- End frame of a trolley that carries a wheelie bin. Its two legs stand on casters, and porters push at its top.
- A robot 440 mm wide drives in between the legs. The casters swing 63.5 mm about their stems and must not touch it.
- Each caster is 113 mm high, with an expanding stem for a 22 mm bore, 40 mm long.
- Heights from the floor: a rail 40 mm high joins the legs at 418.5 mm, and a thinner one at 850 mm. Long rails run to the other end frame, also at 418.5 mm.
- Pushing height is about 1.1 m. On one side, a 20 mm bar to the other end frame lies across the top, 244 mm from the middle. Slanting braces meet the legs 225 mm up.
- Loads: a quarter of 108 kg on each leg, and 200 N of push at the top, square to the frame.
- Hosed down and wiped with disinfectant. 120 a year.

Half the robot's width plus the caster's swing is 220 + 63.5 = 283.5 mm. I put each leg 290 mm from the middle, so the casters clear by 6.5 mm.

Legs and push handle can be one piece of tube, bent twice, with no joints at the corners where hands and cloths go. The stems want a 22 mm bore, which is 25 × 1.5 mm tube, so the casters plug straight into the legs.

The push sizes it. 200 N shared by two legs, acting 686 mm above the rails, is 69 N m in each. With a section modulus of 614 mm³ that gives 112 MPa, about half of what 304 yields at. The weight of the bin, 265 N a leg, hardly counts.

The bends have a 45 mm radius on the centreline, so the top is straight to 245 mm and the bar can rest on it at 244. Such a radius is tight for a thin wall, so the tube is bent over a mandrel. The top's centreline is at 1,125 mm. Stainless needs no coating under the hose.

CAD program (CadQuery, mm):

```python
"""Hoop."""

import cadquery as cq

LEG_X = 290
LEG_D = 25
LEG_WALL = 1.5
LEG_LOW = 113
HOOP_TOP = 1125
HOOP_R = 45

path = (
    cq.Workplane("XZ")
    .moveTo(-LEG_X, LEG_LOW)
    .lineTo(-LEG_X, HOOP_TOP - HOOP_R)
    .tangentArcPoint((-LEG_X + HOOP_R, HOOP_TOP), relative=False)
    .lineTo(LEG_X - HOOP_R, HOOP_TOP)
    .tangentArcPoint((LEG_X, HOOP_TOP - HOOP_R), relative=False)
    .lineTo(LEG_X, LEG_LOW)
)

result = (
    cq.Workplane("XY", origin=(-LEG_X, 0, LEG_LOW))
    .circle(LEG_D / 2)
    .circle(LEG_D / 2 - LEG_WALL)
    .sweep(path)
)
```
